We need the threaded seat for the drain plug of an oil-filled transformer. It goes into a round hole of 30.4 mm in the tank's end wall, a steel plate 4.76 mm thick, close to the floor.

The plug has an M22 x 1.5 thread and reaches 14 mm in from the seat's outer face. A flat copper ring, 22.2 mm inside and 27 mm outside, seals between that face and the plug. The plug is tightened to 80 N m and comes out only when the tank is drained.

Oil stands behind it all the time, at up to 0.41 bar in a fault. The joint has to stay dry for 25 years outdoors, between -25 and 40 °C. One is needed per transformer, 400 a year.

A 4.76 mm wall has room for only three turns of an M22 x 1.5 thread, so the socket adds length: 14 mm outside the wall and 4.76 in it. The plug's 14 mm then find thread all the way. It is turned from S235, which welds well to the tank.

A spigot of 30 mm centres it in the hole. The collar of 38 mm covers the hole's edge by 3.8 mm all round and gives the weld a corner. The plug's 80 N m reach that weld as 80 / 0.019 = 4.2 kN round 119 mm, or 35 N/mm, which is little.

The thread is tapped after welding, because the heat would pull a finished one out of round. It runs right through, so the tap has a free way out.

At the thread's mouth the chamfer is only 0.2 mm. The copper ring is 2.4 mm wide, and a larger chamfer would eat into its seat.

CAD program (build123d, mm):

```python
"""Drain socket."""

from build123d import *

EDGE = 0.5  # broken edges of turned pieces
PAN_T = 4.76
DRAIN_D = 38
DRAIN_L = 14
DRAIN_THREAD = 22


def outline(plane, corners):
    """A closed sketch through corners: (u, v), rounded (u, v, radius) or bevelled (u, v, size, chamfer)."""
    with BuildSketch(plane) as sketch:
        with BuildLine():
            Polyline(*[c[:2] for c in corners], close=True)
        make_face()
        for u, v, size, *bevelled in (c for c in corners if len(c) > 2):
            (chamfer if bevelled else fillet)(sketch.vertices().sort_by_distance((u, v, 0))[0], size)
    return sketch.sketch


def turned(corners):
    with BuildPart() as part:
        revolve(outline(Plane.XZ, corners), Axis.Z)
    return part.part


r, bore = DRAIN_D / 2, DRAIN_THREAD / 2

result = turned([(bore, -PAN_T), (r - 4, -PAN_T, EDGE, chamfer), (r - 4, 0), (r, 0), (r, DRAIN_L, 1.5, chamfer), (bore, DRAIN_L, 0.2, chamfer)])
```
